One plate must hold a cart's left gear train in line, with up to 21 kN on the layshaft's bearing, 120 times a year; x runs forward and z up from the sprocket's axis. It carries an NJ1010 roller bearing (50 by 80 by 16) at 0, 0, a 47 by 20 needle cup at -78.9, 28.7, with thrust washers on both faces, and inboard a gearbox carrier, 124 mm across, at -157.9, 0, with M8 threads at 160, 80, 280 and 200 degrees and 8 mm dowels at 105 and 255 degrees, all on a 51 mm radius, and a retainer for the roller bearing, with M5 screws at 55, 265 and 340 degrees on a 47 mm radius round 0, 0; outboard, 25 mm posts for M12 bolts stand at -57, -49; -142, 23; -38, 66 and 46, 61, and a 46 mm axle post at -105, -37. The hull leaves 70 mm forward, 230 rearward, 88 up and 64 down, and a gear, 123 mm across at 0, 0, turns 2 mm off the outboard face.

Gears run well only if their centres are right, so every bearing bore, dowel hole and post seat is cut in one holding. The roller bearing's seat opens inboard and the post seats outboard, so the plate stands on edge, with both faces free, on a machine whose table turns. The blank is laser-cut from S355, and both faces are milled to 20 mm, because the layshaft's end float is set between them.

The outline is a belt drawn round the roller bearing, the gearbox carrier and the two upper posts. It is 282 mm long and stays inside the hull on all sides.

- The roller bearing's outer ring is pressed in from inboard, up to a 4 mm lip. Three M5 threads take a retainer, since the gearbox sits too far back to cover the bearing.
- The needle cup's bore goes right through and uses the full thickness.
- The carrier's screws enter from outboard, with heads sunk 9 mm. The gear ends 89 mm short of them; the sinking leaves 11 mm under the heads, so that 25 mm screws reach 14 mm into the carrier.
- The posts have 18 mm seats, 3.5 deep, over M12 threads. The axle post's seat is 38 mm across and 8.5 deep, for a longer grip.

The part in CadQuery (millimetres):

```python
"""Left drive plate. The origin lies on the sprocket's axis, in the inboard face; x points forward, y down and z outboard."""

import math
import cadquery as cq

CARCASS = 9
TREAD = 5
WHEEL_D = 102
WHEEL_PITCH = 130
WHEEL_Z = TREAD + CARCASS + WHEEL_D / 2
WHEEL_X = [(k - 1.5) * WHEEL_PITCH for k in range(4)]
BEARING_GRIP = 0.02  # taken off the seat of an outer ring (N7) or a drawn cup (N6)
SPROCKET_X = 300
SPROCKET_Z = 102
MODULE = 3
MESH_ANGLE = 160
LAY_TEETH = 17
GEAR_TEETH = 39
CENTRES = MODULE * (GEAR_TEETH + LAY_TEETH) / 2
LAY_X = SPROCKET_X + CENTRES * math.cos(math.radians(MESH_ANGLE))
MOTOR_X = {-1: SPROCKET_X, 1: 2 * LAY_X - SPROCKET_X}
PLATE_T = 20
GEAR_BEARING, GEAR_BEARING_LIP = (50, 80, 16), 72  # NJ1010; its inner ring's rib lies toward the gear, and takes the inward thrust
LAY_BEARING = (40, 47, 20)
LAY_SEAT_D = LAY_BEARING[1] - BEARING_GRIP
POSTS = [(-57, -49), (-142, 23), (-38, 66), (46, 61)]  # from the sprocket's axis; the first two locate the plate on the wall
POST_D = 25
POST_SPIGOT = (18, 3)
AXLE_POST_SPIGOT = (38, 8)
RETAINER_SCREW_R = 47
RETAINER_ANGLES = [MESH_ANGLE + 180 + a for a in (-75, 0, 75)]
BELL_D = 124
BELL_SCREW_R, BELL_SCREW_ANGLES, BELL_SINK, DOWEL_ANGLES, DOWEL = 51, (20, 100, 260, 340), 9, (75, 285), (8, 20)
PITCH = {3: 0.5, 4: 0.7, 5: 0.8, 6: 1, 8: 1.25, 10: 1.5, 12: 1.75, 16: 2}
TAP_DRILL = {3: 2.5, 4: 3.3, 5: 4.2, 6: 5, 8: 6.8, 10: 8.5, 12: 10.2, 16: 14}
CLEAR = {3: 3.4, 4: 4.5, 5: 5.5, 6: 6.6, 8: 9, 10: 11, 12: 13, 16: 17}
CAP_HEAD = {4: 7, 5: 8.5, 6: 10, 8: 13, 10: 16}
DRILL_POINT = 140
DEPTH = {"axle": 18, "layshaft": 17, "bell": 18, "belly": 12, "bar": 20, "swivel": 11, "retainer": 12}  # of blind threads


def polar(r, angle):
    return r * math.cos(math.radians(angle)), r * math.sin(math.radians(angle))


def turned(*points):
    """A turned piece about z, from its section through (diameter, z)."""
    return cq.Workplane("XZ").polyline([(d / 2, z) for d, z in points]).close().revolve(360, (0, 0, 0), (0, 1, 0))


def drill_depth(d, depth):
    """Depth of the full tap drill under a blind thread."""
    return depth + 2 * PITCH[d]


def tapped(d, depth):
    """The room of a blind tapped hole that runs down from z = 0."""
    core, floor = TAP_DRILL[d], drill_depth(d, depth)
    tip = floor + core / 2 / math.tan(math.radians(DRILL_POINT / 2))
    return turned((0, 0), (d, 0), (d, -depth), (core, -depth), (core, -floor), (0, -tip))


def bore_room(d, height, lead=0.5):
    """The room of a through bore with a lead-in at each end."""
    return turned((0, 0), (d + 2 * lead, 0), (d, lead), (d, height - lead), (d + 2 * lead, height), (0, height))


def wrap(circles):
    """The tight loop round circles (x, y, r), listed anticlockwise: for each, the directions in which the loop meets and leaves it."""
    normals = []
    for (x0, y0, r0), (x1, y1, r1) in zip(circles, circles[1:] + circles[:1]):
        normals.append(math.degrees(math.atan2(y1 - y0, x1 - x0) - math.acos((r0 - r1) / math.hypot(x1 - x0, y1 - y0))))
    return [(a, a + (b - a) % 360) for a, b in zip(normals[-1:] + normals, normals)]


def loop(circles):
    """The wire of that loop."""
    arcs = []
    for (x, y, r), (a, b) in zip(circles, wrap(circles)):
        arcs.append([(x + dx, y + dy) for dx, dy in (polar(r, t) for t in (a, (a + b) / 2, b))])
    path = cq.Workplane("XY").moveTo(*arcs[-1][2])
    for start, middle, end in arcs:
        path = path.lineTo(*start).threePointArc(middle, end)
    return path.close()


LAY_AT = polar(CENTRES, MESH_ANGLE)
BELL_HOLES, DOWEL_HOLES = ([polar(BELL_SCREW_R, a) for a in angles] for angles in (BELL_SCREW_ANGLES, DOWEL_ANGLES))
RETAINER_HOLES = [polar(RETAINER_SCREW_R, a) for a in RETAINER_ANGLES]


def plate_places(s):
    """The holes of the drive plate on side s, seen from outboard, with the sprocket's axis as origin."""
    seen = lambda spots: [(x, -s * z) for x, z in spots]
    round_motor = lambda spots: [(MOTOR_X[s] - SPROCKET_X - s * x, -s * y) for x, y in spots]
    return {"lay": seen([LAY_AT]), "posts": seen(POSTS), "axle": seen([(WHEEL_X[-1] - SPROCKET_X, WHEEL_Z - SPROCKET_Z)]),
            "screws": round_motor(BELL_HOLES), "dowels": round_motor(DOWEL_HOLES), "retainer": seen(RETAINER_HOLES) if s > 0 else []}


s = 1

at, seat, lobe = plate_places(s), GEAR_BEARING[1] - BEARING_GRIP, POST_D / 2 + 0.5
upper = [(*post, lobe) for post in at["posts"][2:]]
rear = (MOTOR_X[s] - SPROCKET_X, 0, BELL_D / 2)

plate = (
    loop([rear, *upper, (0, 0, BELL_D / 2)])
    .extrude(PLATE_T)
    .cut(turned((0, 0), (seat + 1, 0), (seat, 0.5), (seat, GEAR_BEARING[2]), (GEAR_BEARING_LIP, GEAR_BEARING[2]), (GEAR_BEARING_LIP, PLATE_T), (0, PLATE_T)))
    .cut(bore_room(LAY_SEAT_D, PLATE_T).translate((*at["lay"][0], 0)))
)
plate = (
    plate.faces(">Z").workplane(origin=(0, 0, PLATE_T))
    .pushPoints(at["posts"]).cboreHole(12, POST_SPIGOT[0], POST_SPIGOT[1] + 0.5)
    .pushPoints(at["axle"]).hole(AXLE_POST_SPIGOT[0], AXLE_POST_SPIGOT[1] + 0.5)
    .pushPoints(at["screws"]).cboreHole(CLEAR[8], CAP_HEAD[8] + 1, BELL_SINK)
    .pushPoints(at["dowels"]).hole(DOWEL[0])
)
retainer_hole = tapped(5, DEPTH["retainer"]).rotate((0, 0, 0), (1, 0, 0), 180)
for x, y in at["retainer"]:
    plate = plate.cut(retainer_hole.translate((x, y, 0)))

result = plate
```
